Design the lower chassis of a 14.7 kg robotic mower, sealed to IP55; 20,000 a year. Datum: ground under the drive axle, x rearward, z up.

- Drive units: seats at y ±112, axle at z 113, 54 mm passage, four 4.2 mm screws at x ±33, 20 above and below the axle; 8 N·m each.
- Casters: 8 mm spindles at (−360, ±120), in bushes for 10 mm bores, flanges on z 122 and 155.
- Cutter at (−200, 0): a 70 mm cup slides up and down, kept from turning by an ear 6 wide. A drum of 80 mm bore turns on z 150; it clicks on a 6 mm ball plunger pressed in at (−238, 38), and its travel ends at a fixed stop ahead of it, radius 60.5 to 67. A bellows is clamped under z 96, radius 50.5 to 63, with six screws.
- Blade shield, 234 across, rises to z 79.
- Lid with seal on z 155.
- Battery, 100 × 60, enters from below at x −6. A hatch closes the opening, with four 4.2 mm screws at (−50, ±41) and (55, ±26.4).
- Rake under the tail: eight teeth, 26.4 apart, down to z 54. The hatch carries the middle four, the chassis the others.
- Main board: z 104, holes 72 × 154 about (−107, 0).
- Key switch, 19 mm: rear wall, y −62, z 132.

So many seats in one watertight piece call for a moulding. PA6-GF30 is stiff enough to hold shafts and screws.

The floor lies at z 80, 1 mm over the shield at its highest, and rises to z 96 in a round well for the bellows. The well's roof guides the cup, a tower on it carries the drum, and a slot takes the ear. Walls are 4 mm with 3 degrees of draft. Five ribs across and two keels along stiffen the floor and end below the main board.

Slides form the drive seats. At 8 N·m each of their screws, 38.6 mm from the axle, takes 8,000 / (4 × 38.6) = 52 N.

The casters stand on ribbed outriggers outside the seal, so their bushes need not be watertight. Both bushes of a caster sit in one reamed bore, which keeps them in line. The rim has a groove 2.5 mm deep for the lid's seal, and lugs for 13 screws outside it.

The model, in FreeCAD:

```python
"""Tub. Each caster's two bushes sit in one reamed bore."""

import math
import FreeCAD as App
import Part
from FreeCAD import Vector

DRAFT = 1
RIB_DRAFT = 0.6
PIN_DRAFT = 0.55
INSIDE = 0.5
OUTSIDE = 1.5
PILOT = 3.4
CLEAR = 4.6
BOSS = 8.6
SMALL_PILOT = 2.4
SMALL_BOSS = 6.2
AXLE_Z = 113
TUB = [(64, 96, 6), (-275, 96, 30), (-338, 50, 30), (-425, 50, 18)]  # half the floor: x, y, corner radius
FLOOR_Z, RIM_Z, TUB_WALL, TUB_DRAFT, RIM_T, RIM_OUT = 80, 155, 4, 3, 4.5, 10.5  # rim
FLOOR_RIBS, KEELS, RIB_H, RIB_T = (-385, -330, -275, -125, -80), (-24, 24), 14, 2.2  # across and along the tub
GROOVE_IN = 3
GROOVE_OUT = 8
GROOVE_DEPTH = 2.5
LID_SCREWS, EAR_D = [(52, 112), (-75, 112), (-145, 112), (-262, 112), (-348, 66), (-405, 66), (80, 0)], 16
FINS, FIN_PITCH, FIN_T, FIN_TIP_Z, FIN_ROOT, FIN_TIP = 8, 26.4, 3, 54, (14, 61), (41, 54)  # rake under the tail
BATTERY_X = -6
BATTERY = (100, 60, 72)
KEY_AT = (-62, 132)
KEY_BARREL = (19, 26)
HATCH_SCREWS = [(-50, 41), (55, 26.4)]
MAIN_AT = (-107, 0, 104)
MAIN_HOLES = (72, 154)
PAD_Y = 112
PAD_BORE = 54
PAD_D = 63
CARRIER_SCREWS = (40, 66)
CASTER_X = -360
CASTER_Y = 120
SWIVEL_Z = 122
SWIVEL_D = 18
SWIVEL_BUSH = (8.08, 10, 9.5, 15)
CUTTER_X = -200
CUP_D = 70
EAR = (6, 9, 4)
TOWER_Z, TOWER_R, TOWER_BORE_R, ROOF_Z, ROOF_T, WELL_R = 150, 44, 40.5, 96, 4, 65  # the bellows hangs from the roof of a well in the floor
ROOF_RELIEF = 1.2  # cores the roof out under the tower's foot
BELLOWS_SCREW_R = 57
BELLOWS_SCREWS = (40, 100, 160)
DETENT_R = 54
DETENT_ANGLE = 135
PLUNGER_Z = TOWER_Z - 1.3
PLUNGER_D = 6
STOP_R = (60.5, 67)
STOP_T = 3


def slope(degrees):
    return math.tan(math.radians(degrees))


def both(places):
    """Places (x, y, ...) of the right side, and those of the left."""
    return [(p[0], side * p[1], *p[2:]) for p in places for side in ((1, -1) if p[1] else (1,))]


def whole(half):
    """The corners of an outline that is the same left and right."""
    return half + [(x, -y, r) for x, y, r in half[::-1]]


def oblong(length, width, radius, x=0, y=0):
    return [(x + i * length / 2, y + j * width / 2, radius) for i, j in ((1, 1), (-1, 1), (-1, -1), (1, -1))]


def polar(radius, angle):
    return radius * math.cos(math.radians(angle)), radius * math.sin(math.radians(angle))


def outline(corners, z=0, grow=0, least=0.5):
    """A closed line through corners (x, y, radius), anticlockwise, set outward by grow."""
    points, ends = [Vector(x, y, z) for x, y, _ in corners], []
    for i, corner in enumerate(points):
        a = (corner - points[i - 1]).normalize()
        b = (points[(i + 1) % len(points)] - corner).normalize()
        turn = math.atan2(a.cross(b).z, a.dot(b))
        out = Vector(a.y + b.y, -a.x - b.x, 0).normalize()
        point = corner + out * (grow / math.cos(turn / 2))
        radius = corners[i][2] and max(corners[i][2] + math.copysign(1, turn) * grow, min(least, corners[i][2]))
        run = radius * math.tan(abs(turn) / 2)
        ends.append((point - a * run, point - out * math.copysign(radius / math.cos(turn / 2) - radius, turn), point + b * run))
    edges = []
    for i, arc in enumerate(ends):
        if corners[i][2]:
            edges.append(Part.Arc(*arc).toShape())
        edges.append(Part.LineSegment(arc[2], ends[(i + 1) % len(ends)][0]).toShape())
    return Part.Wire(edges)


def stack(corners, *levels):
    """A solid through an outline at levels (z, grow)."""
    return Part.makeLoft([outline(corners, z, grow) for z, grow in levels], True, True)


def drafted(corners, root, tip, draft=DRAFT, grow=0):
    """A solid that has the outline at its tip and widens toward its root."""
    return stack(corners, (root, grow + abs(tip - root) * slope(draft)), (tip, grow))


def rib(a, b, root, tip, thickness):
    a, b = Vector(a[0], a[1], 0), Vector(b[0], b[1], 0)
    along = b - a
    solid = drafted(oblong(along.Length, thickness, 0), root, tip, RIB_DRAFT)
    angle = math.degrees(math.atan2(along.y, along.x))
    return solid.rotated(Vector(0, 0, 0), Vector(0, 0, 1), angle).translated((a + b) * 0.5)


def blended(*profile):
    """A solid of revolution about z through points (r, z), with the corners rounded that are given as (r, z, radius)."""
    wire = outline([(*point, 0)[:3] for point in profile]).rotated(Vector(0, 0, 0), Vector(1, 0, 0), 90)
    return Part.Face(wire).revolve(Vector(0, 0, 0), Vector(0, 0, 1), 360)


def post(d, root, tip, x=0, y=0, draft=DRAFT):
    """A round boss, or the room for a core pin: d across at its tip."""
    height = abs(tip - root)
    r_root, r_tip = d / 2 + height * slope(draft), d / 2
    if root < tip:
        return Part.makeCone(r_root, r_tip, height, Vector(x, y, root))
    return Part.makeCone(r_tip, r_root, height, Vector(x, y, tip))


def bore(d, z0, z1, x=0, y=0):
    return Part.makeCylinder(d / 2, abs(z1 - z0), Vector(x, y, min(z0, z1)))


def pilot(d, mouth, end, x=0, y=0):
    """The room of a core pin for a screw: d across at the mouth, and a little narrower further in."""
    over = math.copysign(1, mouth - end)
    return post(d - 2 * abs(end - mouth) * slope(PIN_DRAFT), mouth + over, end, x, y, PIN_DRAFT)


def tub_body(inset=0, foot=FLOOR_Z, top=RIM_Z - 1):
    return stack(whole(TUB), *((z, (z - FLOOR_Z) * slope(TUB_DRAFT) - inset) for z in (foot, top)))


def tub_room():
    foot = FLOOR_Z + TUB_WALL
    room = tub_body(TUB_WALL, foot, RIM_Z + 1)
    return room.makeFillet(INSIDE * TUB_WALL, [e for e in room.Edges if e.CenterOfMass.z < foot + 0.1])


def axle(side, y):
    """The frame of a drive unit or wheel: z outward along the axle, x up."""
    turn = App.Rotation(Vector(0, 0, 1), Vector(side, 0, 0), Vector(0, side, 0), "ZXY")
    return App.Placement(Vector(0, side * y, AXLE_Z), turn)


def corners_of(size, x=0, y=0):
    return [(x + i * size[0] / 2, y + j * size[1] / 2) for i in (1, -1) for j in (1, -1)]


def fin(i, root):
    """One tooth of the rake under the tail."""
    tooth = (
        oblong(FIN_ROOT[1] - FIN_ROOT[0], FIN_T + 1, 0.6, sum(FIN_ROOT) / 2),
        oblong(FIN_TIP[1] - FIN_TIP[0], FIN_T, 0.6, sum(FIN_TIP) / 2),
        oblong(FIN_TIP[1] - FIN_TIP[0] - 6, FIN_T - 0.3, 0.6, sum(FIN_TIP) / 2 + 1),
    )
    wires = [outline(c, z) for c, z in zip(tooth, (root, FIN_TIP_Z + 2.5, FIN_TIP_Z))]
    return Part.makeLoft(wires, True, True).translated(Vector(0, (i - (FINS - 1) / 2) * FIN_PITCH, 0))


def hatch_opening():
    return oblong(BATTERY[0] + 2 * 2.5, BATTERY[1] + 2 * 2.5, 3, BATTERY_X)


def ear(x, y, reach=9):
    """The outline of a lug on the rim, round the screw at x, y."""
    if y:
        return oblong(EAR_D, EAR_D + reach, EAR_D / 2 - 0.5, x, y - math.copysign(reach / 2, y))
    return oblong(EAR_D + reach, EAR_D, EAR_D / 2 - 0.5, x - reach / 2)


def outrigger_outline():
    return [(-318, 66, 0), (CASTER_X + 8, CASTER_Y + 3, 0), (CASTER_X - 8, CASTER_Y - 1, 0), (-366, 56, 0)]


def key_place():
    """The main switch's seat on the outside of the rear wall; z points out."""
    y, z = KEY_AT
    return App.Placement(Vector(TUB[0][0] + (z - FLOOR_Z) * slope(TUB_DRAFT), y, z), App.Rotation(Vector(0, 1, 0), 90 + TUB_DRAFT))


def bellows_screws():
    return both([polar(BELLOWS_SCREW_R, angle) for angle in BELLOWS_SCREWS])


def plain_tub():
    """The tub without its pads for the drive units."""
    floor, under_rim, roof = FLOOR_Z + TUB_WALL, RIM_Z - RIM_T, ROOF_Z + ROOF_T
    inside, outside, well = INSIDE * TUB_WALL, OUTSIDE * TUB_WALL, WELL_R + TUB_WALL + 0.3
    detent = polar(DETENT_R, DETENT_ANGLE)

    outrigger = stack(outrigger_outline(), (under_rim, -0.1), (RIM_Z, 0))
    outrigger = outrigger.multiFuse(
        [post(SWIVEL_D, RIM_Z, SWIVEL_Z, CASTER_X, CASTER_Y)]
        + [rib((CASTER_X + dx, CASTER_Y - 6), foot, under_rim + 1, SWIVEL_Z + 3, 2.4) for dx, foot in ((4, (-328, 58)), (-4, (-360, 50)))]
    ).removeSplitter()
    outrigger = outrigger.cut(post(SWIVEL_BUSH[1] - 1.4, RIM_Z + 1, SWIVEL_Z - 1, CASTER_X, CASTER_Y, RIB_DRAFT))

    lift_tower = blended(
        (0, floor - 1), (well + inside + 0.5, floor - 1), (well + inside + 0.5, floor), (well, floor, inside),
        (WELL_R + TUB_WALL, roof, outside), (TOWER_R + 0.5, roof, inside), (TOWER_R, TOWER_Z), (0, TOWER_Z))
    lift_tower = lift_tower.multiFuse([
        post(PLUNGER_D + 5, roof - 1, PLUNGER_Z, *detent, RIB_DRAFT),
        rib((-STOP_R[0], 0), (-STOP_R[1], 0), roof - 3, TOWER_Z + 4, STOP_T),
        rib((-TOWER_R + 1, 0), (-STOP_R[0] - 1, 0), roof - 1, TOWER_Z - 3, STOP_T - 0.8),
        *(post(SMALL_BOSS, roof - 1, ROOF_Z + 11.5, x, y) for x, y in bellows_screws()),
    ]).removeSplitter()
    lift_tower = lift_tower.cut(pilot(PLUNGER_D + 0.03, PLUNGER_Z, roof, *detent))
    lift_tower = lift_tower.cut(post(2 * TOWER_BORE_R - 1, TOWER_Z + 1, roof, draft=RIB_DRAFT))
    lift_tower = lift_tower.cut(drafted(oblong(EAR[0] + 0.3, 2 * TOWER_R + 3, 0), TOWER_Z + 1, roof, RIB_DRAFT))  # slots for the cup's ear and its cable
    lift_tower = lift_tower.removeSplitter()

    tub = tub_body()
    tub = tub.fuse(stack(whole(TUB), (under_rim - 0.5, 2), (under_rim + 0.1, RIM_OUT - 0.1), (RIM_Z, RIM_OUT))).removeSplitter()
    # the line where the rim's underside meets the wall
    tub = tub.makeFillet(inside, [e for e in tub.Edges if under_rim - 0.5 < e.CenterOfMass.z < under_rim - 0.25])
    tub = tub.multiFuse([stack(ear(x, y), (under_rim, -0.1), (RIM_Z, 0)) for x, y in both(LID_SCREWS)]).removeSplitter()
    tub = tub.multiFuse([outrigger, outrigger.mirror(Vector(0, 0, 0), Vector(0, 1, 0))]).removeSplitter()
    tub = tub.multiFuse([fin(i, FLOOR_Z + 0.5) for i in (0, 1, FINS - 2, FINS - 1)]).removeSplitter()
    tub = tub.cut(tub_room())

    grid = [rib((x, -TUB[0][1]), (x, TUB[0][1]), floor - 1, floor + RIB_H, RIB_T) for x in FLOOR_RIBS]
    grid += [rib((a, y), (b, y), floor - 1, floor + RIB_H - 1, RIB_T) for y in KEELS for a, b in ((TUB[-1][0], CUTTER_X - 40), (CUTTER_X + 40, FLOOR_RIBS[-1]))]
    within = tub_body(TUB_WALL / 2)
    tub = tub.multiFuse([part.common(within) for part in grid]).removeSplitter()

    groove = drafted(whole(TUB), RIM_Z + 1, RIM_Z - GROOVE_DEPTH, grow=GROOVE_OUT)
    groove = groove.cut(drafted(whole(TUB), RIM_Z - GROOVE_DEPTH - 1, RIM_Z + 2, grow=GROOVE_IN))
    tub = tub.cut(groove)

    cutter = Vector(CUTTER_X, 0, 0)
    tub = tub.fuse(lift_tower.translated(cutter)).removeSplitter()
    well_room = blended(
        (0, FLOOR_Z - 1), (WELL_R + outside + 1, FLOOR_Z - 1), (WELL_R + outside + 1, FLOOR_Z), (WELL_R + 0.3, FLOOR_Z, outside), (WELL_R, ROOF_Z, inside),
        (TOWER_R + 3, ROOF_Z), (TOWER_R + 1, ROOF_Z + ROOF_RELIEF), (TOWER_BORE_R, ROOF_Z + ROOF_RELIEF), (TOWER_BORE_R - 2, ROOF_Z),
        (CUP_D / 2 + 0.25, ROOF_Z), (CUP_D / 2 + 0.32, roof + 1), (0, roof + 1))
    tub = tub.cut(well_room.translated(cutter))
    tub = tub.cut([pilot(SMALL_PILOT, ROOF_Z, ROOF_Z + 9.5, CUTTER_X + x, y) for x, y in bellows_screws()])

    tub = tub.multiFuse([
        post(SMALL_BOSS, floor - 1, MAIN_AT[2], x, y).cut(pilot(SMALL_PILOT, MAIN_AT[2], floor, x, y))
        for x, y in corners_of(MAIN_HOLES, MAIN_AT[0])
    ]).removeSplitter()
    tub = tub.multiFuse([post(BOSS, floor - 1, FLOOR_Z + 15, x, y) for x, y in both(HATCH_SCREWS)]).removeSplitter()
    tub = tub.cut(drafted(hatch_opening(), FLOOR_Z - 1, floor + 1))
    tub = tub.cut(
        [pilot(PILOT, FLOOR_Z, FLOOR_Z + 13, x, y) for x, y in both(HATCH_SCREWS)]
        + [bore(CLEAR, under_rim - 1, RIM_Z + 1, x, y) for x, y in both(LID_SCREWS)])
    return tub.removeSplitter()


def moulded_tub():
    reach = PAD_Y - TUB[0][1] + 2
    pad = Part.makeCompound([
        post(PAD_D, -reach, 0, draft=RIB_DRAFT),
        *(post(BOSS, -reach, 0, x, y) for x, y in corners_of(CARRIER_SCREWS)),
    ])
    holes = Part.makeCompound([
        post(PAD_BORE - 0.5, 1, TUB[0][1] - PAD_Y - 2 * TUB_WALL, draft=RIB_DRAFT),
        *(pilot(PILOT, 0, -13.5, x, y) for x, y in corners_of(CARRIER_SCREWS)),
    ])
    tub = plain_tub()
    for side in (1, -1):
        frame = axle(side, PAD_Y).toMatrix()
        tub = tub.fuse(pad.transformed(frame).cut(tub_body(TUB_WALL / 2))).removeSplitter()
        tub = tub.cut(holes.transformed(frame))
    return tub


tub = moulded_tub()
tub = tub.cut([bore(SWIVEL_BUSH[1], SWIVEL_Z - 1, RIM_Z + 1, x, y) for x, y in both([(CASTER_X, CASTER_Y)])])
tub = tub.cut(bore(KEY_BARREL[0] + 0.5, -2 * TUB_WALL, 1).transformed(key_place().toMatrix()))

result = tub.removeSplitter()
Part.show(result)
```
